At the edge of a model boat's raised platform the owner needs a small post to make a fine line fast and to lead the radio's aerial up. It stands on a flat nylon seat, 23 x 26 mm. An M3 screw comes up through that seat from below and reaches 5 mm above it. A stainless pin, 4 mm across and 30 mm long, crosses the post horizontally with its centre 14.5 mm above the seat, and the line is turned round its ends. Loads are only what fingers pull on thin line. It stands in spray, and we make 20 boats a year with one each.

Everything here lies round one axis except the pin, so the post is turned from 6061 aluminium bar, cross-drilled and left bare. The body is 12 mm across and 20 mm tall, with a 7 mm tip standing 8 mm above it. The upper edges are chamfered, so that thin line doesn't chafe.

At 12 mm the body leaves 9 mm of pin on each side to take turns of line, and nearly 4 mm of metal on either side of the cross hole. That hole is 4.1 mm, an easy fit for bonding the pin. The foot is drilled 8 mm deep and tapped M3, so the screw's 5 mm engages fully without bottoming. About 4 mm of solid metal remains between the tapped hole and the cross hole, so the screw can't reach the pin.

The model, in CadQuery:

```python
"""Line guide."""

import cadquery as cq

SLIP_D = 4.1
GUIDE_D = 12
GUIDE_H = 20
GUIDE_TIP_D = 7
GUIDE_TIP_H = 8
GUIDE_PIN_Z = 14.5
GUIDE_TAP_L = 6

GUIDE_PROFILE = [(0, 0), (GUIDE_D / 2, 0), (GUIDE_D / 2, GUIDE_H - 1), (GUIDE_D / 2 - 1, GUIDE_H), (GUIDE_TIP_D / 2, GUIDE_H),
                 (GUIDE_TIP_D / 2, GUIDE_H + GUIDE_TIP_H - 1), (GUIDE_TIP_D / 2 - 1, GUIDE_H + GUIDE_TIP_H), (0, GUIDE_H + GUIDE_TIP_H)]

guide = cq.Workplane("XZ").polyline(GUIDE_PROFILE).close().revolve(360, (0, 0), (0, 1))
guide = guide.cut(cq.Workplane("XY").circle(1.5).extrude(GUIDE_TAP_L + 2))
guide = guide.cut(
    cq.Workplane("YZ", origin=(0, 0, GUIDE_PIN_Z)).circle(SLIP_D / 2).extrude(GUIDE_D, both=True)
)

result = guide
```
